Inside a small public vehicle, a flat pillar cover meets the floor at a right angle beside the doorway, just where shoes and wheeled cases strike. We want a flared foot there that eases the corner and is easy to wipe. The cover is upright, 281 mm wide and flat, and the floor is level. The foot starts at the cover's doorway edge and must not reach into the doorway. It carries no load beyond knocks. There are left and right positions, so one shape that suits both would help; 100 a year in all.

At 100 a year a mould for this curved shape would not pay, so it is printed from nylon powder and painted. PA12 is tough enough for shoes and cases.

The foot is 110 mm wide and 180 mm high. It stands 60 mm out from the cover for the lowest 30 mm, then curves back to 4 mm at the top, so there is hardly a ledge to hold dirt. Both sides are the same, which lets one shape serve left and right.

It is a shell with 3 mm walls, but the curved front has its 3 mm measured level: square to its surface it thins to 2.3 mm at the foot of the curve, 30 mm above the floor. The back and the underside are open, because cover and floor close them, and loose powder falls out after printing. The rim at the back is the bonding face against the pillar cover.

The edges of the front and the top are rounded to 2 mm, because they stand up to 60 mm out where ankles pass, and left square they would be hard right-angled edges there. The rims at the back and the underside stay square, to lie close on cover and floor.

The model, in CadQuery:

```python
"""Pillar foot. The flare where the pillar meets the floor; its back is x = 0."""

import cadquery as cq

SKIN = 4
LINER = 3
FOOT = (60, 110, 180)
EDGE_R = 2  # ankles pass the outer edges

reach, width, height = FOOT


def flare(wall):
    return (
        cq.Workplane("XZ")
        .lineTo(0, height - wall)
        .lineTo(wall - SKIN, height - wall)
        .threePointArc((wall - 0.4 * reach, 0.5 * height), (wall - reach, 30))
        .lineTo(wall - reach, 0)
        .close()
        .extrude(width / 2 - wall, both=True)
    )


# all edges but those of the back and the underside, whose rims stay square
part = flare(0).edges("not(>X or <Z)").fillet(EDGE_R)

result = part.cut(flare(LINER))
```
